- Braces two opposite hull walls of a robot where wheel pairs hang outside them.
- The walls carry flat steel pads, whose faces are 331 mm apart.
- Datum: the wheel pivots' common axis. Each pad has two M6 threads, 83 mm above it and 12 mm to either side.
- Pivot housings below reach 55 mm above the axis. Lengthwise there is free room from 50 mm on one side to 85 mm on the other.
- An M12 screw head, 18 mm across, stands 12 mm out of each pad, centred 120 mm above the axis.
- Load: 3.8 kN along the brace, at a 3 g bump.
- It is fitted from above after the drives, and has to come out again to reach them.
- Dry compartment. 40 a year.

Since it has to come out, the brace is bolted, and its screws must be reachable from above. An open pan does this: a 330 × 60 mm base with 26 mm flanges turned up on all four sides. The end flanges meet the pads, and the M6 screws go in from inside the pan.

It is laser-cut and folded from 3 mm S235. Base and side flanges together have about 306 mm² of section, so 3.8 kN is 12 MPa along the span. The side flanges are there to keep the thin base from buckling.

The length leaves 0.5 mm at each end, so the pan goes in without force and the screws draw the walls up to it. The M12 heads leave only 307 mm between them, so the pan is lowered 50 mm off its place, on the side with 85 mm of room, and then slid in under them. On the way down it clears the heads by 11 mm and the end of the free room by 5 mm. The corners stay open, which saves welding but leaves each end's load to a bend 48 mm wide; its bending there is to be tested. The 6.6 mm holes sit 16 mm above the underside, which puts the base 12 mm clear of the housings.

CAD program (build123d, mm):

```python
"""Strut. x runs along the span; z = 0 is the underside, 67 mm above the pivots' axis."""

from collections import namedtuple
from math import radians, sin, tan
from build123d import *

DOWN = (0, 0, -1)
Drilling = namedtuple("Drilling", "at along d depth through thread thread_depth sink counterbore reamed")


def drilled(d, points, depth, along=DOWN, through=True, sink=0, counterbore=None, reamed=False):
    return [Drilling(Vector(p), Vector(along), d, depth, through, 0, 0, sink, counterbore, reamed) for p in points]


DECK_W = 360
PLATE = 3
SHEET_PLAY = 0.5  # a side, between folded or welded pieces; the hull's walls spring this far as their screws close it
HULL_Y = DECK_W / 2 - PLATE - SHEET_PLAY
INSIDE_Y = HULL_Y - PLATE


def trough(half, height, t):
    """Path of a U, from its outside half width and outside height; a negative height hangs."""
    mid = t / 2 if height > 0 else -t / 2
    return [(t / 2 - half, height), (t / 2 - half, mid), (half - t / 2, mid), (half - t / 2, height)]


SHELF_Y = INSIDE_Y - SHEET_PLAY
DOUBLER_T = 8
STRUT_L = 2 * (SHELF_Y - DOUBLER_T)
STRUT_W = 60
STRUT_H = 26
STRUT_SCREWS = [(-12, 16), (12, 16)]
STRUT_HOLES = [h for s in (-1, 1) for h in drilled(6.6, [(s * STRUT_L / 2, y, z) for y, z in STRUT_SCREWS], PLATE, (-s, 0, 0))]


def outline(points):
    """The face inside a list of corners."""
    ends = []
    for k, p in enumerate(points):
        here, size = Vector(p[:2]), p[2] if len(p) > 2 else 0
        back, on = ((Vector(q[:2]) - here).normalized() for q in (points[k - 1], points[(k + 1) % len(points)]))
        half = radians(back.get_angle(on)) / 2
        leg = size / tan(half) if size > 0 else -size
        crown = here + (back + on).normalized() * (size / sin(half) - size) if size > 0 else None
        ends.append((here + back * leg, crown, here + on * leg))
    edges = []
    for (start, crown, end), following in zip(ends, ends[1:] + ends[:1]):
        if start != end:
            edges.append(Edge.make_line(start, end) if crown is None else Edge.make_three_point_arc(start, crown, end))
        edges.append(Edge.make_line(end, following[0]))
    face = Face(Wire(edges))
    return face if face.normal_at().Z > 0 else -face


def cut_holes(holes):
    tools = []
    for h in holes:
        r = h.d / 2
        if h.thread:
            mouth = [(h.thread / 2, 0), (h.thread / 2, h.thread_depth)] + ([] if h.through else [(r, h.thread_depth), (r, h.depth)])
        elif h.counterbore:
            mouth = [(h.counterbore[0] / 2, 0), (h.counterbore[0] / 2, h.counterbore[1]), (r, h.counterbore[1]), (r, h.depth)]
        else:
            mouth = [(h.sink / 2, 0), (r, h.sink / 2 - r), (r, h.depth)] if h.sink else [(r, 0), (r, h.depth)]
        section = outline([(0, 0), *mouth, (0, h.depth + (0 if h.through else 0.3 * h.d))])
        tools.append(Plane(h.at, z_dir=h.along) * Solid.revolve(Plane.XZ * section, 360, Axis.Z))
    add(tools, mode=Mode.SUBTRACT)


def fold(path, t, width, plane=Plane.XZ):
    """Sheet of thickness t along a path, bent to an inside radius of t."""
    points = [Vector(p) for p in path]
    ways = [(b - a).normalized() for a, b in zip(points, points[1:])]
    sides = {1: [], -1: []}
    for p, before, after in zip(points, ways[:1] + ways, ways + ways[-1:]):
        mitre = Vector(-before.Y - after.Y, before.X + after.X) / (1 + before.dot(after))
        bend = before.cross(after).Z
        for side, found in sides.items():
            q = p + mitre * (side * t / 2)
            found.append((q.X, q.Y, 0 if abs(bend) < 1e-6 else t if bend * side > 0 else 2 * t))
    extrude(plane * outline(sides[-1] + sides[1][::-1]), width / 2, both=True)


def fold_pan(length, width, height, t):
    """A sheet with four flanges and open corners."""
    fold(trough(length / 2, height, t), t, width - 4 * t)
    fold(trough(width / 2, height, t), t, length - 4 * t, Plane.YZ)


with BuildPart() as strut:
    fold_pan(STRUT_L, STRUT_W, STRUT_H, PLATE)
    cut_holes(STRUT_HOLES)

result = strut.part
```
